In a desk syringe pump, one flat part ties the bed that holds the syringe to the housing that drives its plunger, and carries both on a base board. Measured from the point under the drive pinion's axis on the syringe's centreline, with x toward the drive, the bed covers x = -146 to -22 and the housing -22 to 40, both 60 mm wide; their M3 screws come from above at (-95, ±15), (-14, ±14) and (30, ±14) and reach up to 9.5 mm in, while the base board lies beneath from x = -77 on and sends M3 screws 6.3 mm up at (-62, ±20) and (8, ±20). A stalled drive forces bed and housing apart with 65 N, 18 mm above the part's top, in a dry laboratory, and five low-cost pieces are needed a year.

Everything here is flat, so I cut the outline from acrylic sheet by laser, then drill and tap the ten M3 holes right through. Tapping avoids nuts, most of which the neighbours would cover.

The longest screw reaches 9.5 mm in, so the sheet is 10 mm thick. That is ample for the load: 65 N acts 23 mm above the plate's middle, a moment of 1,500 N·mm. Across a pair of holes the section modulus is 54 x 10² / 6 = 900 mm³, so the bending stress is 1.7 MPa.

The plate is 60 mm wide like its neighbours and runs from x = -150 to 42, a little beyond them at both ends. It stays in one piece over its whole 192 mm, although the base supports only part of it, because a joint between syringe and drive would add play to the stroke. The corners are rounded to 1.5 mm.

The model, in CadQuery:

```python
"""Sole plate."""

import cadquery as cq

CORNER_R = 1.5
BASE_SCREWS = [(x, y) for x in (-62, 8) for y in (-20, 20)]  # from below into the sole
SOLE_LEFT, SOLE_RIGHT, SOLE_W, SOLE_T = -150, 42, 60, 10
BED_SCREW_X, BED_SCREW_Y = -95, 15
HOUSING_SCREWS = [(x, y) for x in (-14, 30) for y in (-14, 14)]

BED_SCREWS = [(BED_SCREW_X, -BED_SCREW_Y), (BED_SCREW_X, BED_SCREW_Y)]
SOLE_THREADS = BED_SCREWS + HOUSING_SCREWS + BASE_SCREWS

sole = (
    cq.Workplane("XY")
    .moveTo((SOLE_LEFT + SOLE_RIGHT) / 2, 0)
    .rect(SOLE_RIGHT - SOLE_LEFT, SOLE_W)
    .extrude(SOLE_T)
    .edges("|Z")
    .fillet(CORNER_R)
    .pushPoints(SOLE_THREADS)
    .circle(3 / 2)
    .cutBlind(SOLE_T)
)

result = sole
```
